A leg link of a walking sculpture swings on a pivot that must stand clear of the sculpture's plate. This part holds the pivot at its distance.

Datum: the plate's face.
- An M8 threaded axle passes through the plate, this part and the pivot's steel sleeve. A nut at the end clamps them together with about 4 kN.
- The sleeve's collar, 20 mm in diameter, bears on the part's outer end, 53.48 mm from the datum.
- The link pulls with up to 100 N square to the axle, 66 mm from the datum. The joint at the plate must not open.
- The part is in plain view, indoors.
- Two are needed a year, one on each face of the plate.

The clamp force has to keep the foot of the standoff closed. The link's pull gives 100 N x 66 mm = 6.6 N m there. A plain tube of 19.05 mm with an 8.4 mm bore, chamfered 0.5 mm outside, seats on a ring 18.05 mm across. That ring stays closed up to 4 kN x 2.7 mm = 11 N m. The axle alone, without a wide tube round it, would have to take the moment in bending.

Aluminium bar is light and stiff enough. The section of about 230 mm² carries the 4 kN at 17 MPa. The diameter sits just inside the 20 mm collar, so the two read as one column.

It is turned, faced to 53.48 mm and drilled from both ends, since a hole more than six diameters deep can wander from one side. The bore leaves 0.4 mm on the axle, for easy threading on.

The model, in build123d:

```python
"""Upper left standoff."""

from build123d import *

BAR_T = 4.76
LEAD_IN = 0.5
WASHER_T = 2
BUSH_FLANGE_T = 1
JOURNAL_L = 8.2
COLLAR_L = 9
STANDOFF_D = 19.05
STANDOFF_BORE = 8.4
LINK_GAP = COLLAR_L + BUSH_FLANGE_T
SLEEVE_L = COLLAR_L + JOURNAL_L
ROD_STEP = SLEEVE_L + WASHER_T  # from the left rod to the right one on a crank pin
CRANK_AT = 36
CRANK_H = 27
UP = (Align.CENTER, Align.CENTER, Align.MIN)


def layers(side):
    """Depth of each bar's inner face. The right rod lies outside the left, and a right leg is a left one turned over."""
    rod = CRANK_AT + CRANK_H + LINK_GAP + (side > 0) * ROD_STEP
    across = BAR_T + LINK_GAP
    shin = rod + side * (BAR_T - across)
    return {"Inner rod": rod, "Outer rod": rod + side * BAR_T, "Lower rocker": rod + across,
            "Shin": shin, "Thigh": shin + side * BAR_T, "Upper rocker": shin + side * (BAR_T + across)}


def standoff_length(rocker, side):
    return layers(side)[rocker] - LINK_GAP


side = -1
steps = [(STANDOFF_D, standoff_length("Upper rocker", side))]
bore = STANDOFF_BORE
edge = LEAD_IN

with BuildPart() as piece:
    z = 0
    for d, length in steps:
        with Locations((0, 0, z)):
            Cylinder(d / 2, length, align=UP)
        z += length
    rims = piece.edges().filter_by(GeomType.CIRCLE).sort_by(Axis.Z)
    chamfer([rims[0], rims[-1]], edge)
    Hole(bore / 2)

result = piece.part
```
